Rain and hose water must not get into a robot's hull past its battery door. The doorway in the flat steel rear wall is 178 mm wide and runs from 148 to 356 mm above the ground, with 3 mm corners. The door's inner face is flat from 142 to 364 mm and 230 mm wide, and solid spacers hold it 2 mm off the wall. These spacers are 10 mm across and stand 107 mm to each side of the middle. An M5 screw passes through each of the six into an open nut in the wall; the upper four nuts lie inside the hull. The door comes off for every battery change, and the seal must stay in place meanwhile. 200 are needed a year.

The gap is fixed at 2 mm by the spacers, so I choose closed-cell EPDM foam 3 mm thick, which is then squeezed by a third. It is self-adhesive on one face and sticks to the wall, out of the way when the battery slides past.

A laser cuts it as one closed ring, without joints that could leak. The ring is 8 mm wide and starts 1 mm outside the doorway: 180 by 210 mm inside, 196 by 226 mm outside. Its sides end 4 mm short of the spacers, so the screws lie outside the seal, in the wet. The upper four would let water along their threads into the hull, so these threads get sealing compound, fresh each time the door goes back on. The bottom strip reaches from 139 to 147 mm, and the door is flat only from 142, so 5 mm of it is fully squeezed there. That is the narrowest place of the seal.

CAD program (CadQuery, mm):

```python
"""Door gasket, lying flat: y is the height above the ground, and z = 0 is the face that sticks to the wall."""

import cadquery as cq

GASKET_T = 3
DOORWAY = (89, 148, 356)


def doorway(grow):
    half, bottom, top = DOORWAY
    return (
        cq.Workplane("XY", origin=(0, (bottom + top) / 2, 0))
        .rect(2 * (half + grow), top - bottom + 2 * grow)
        .extrude(GASKET_T)
        .edges("|Z")
        .fillet(3 + grow)
    )


gasket = doorway(9).cut(doorway(1))

result = gasket
```
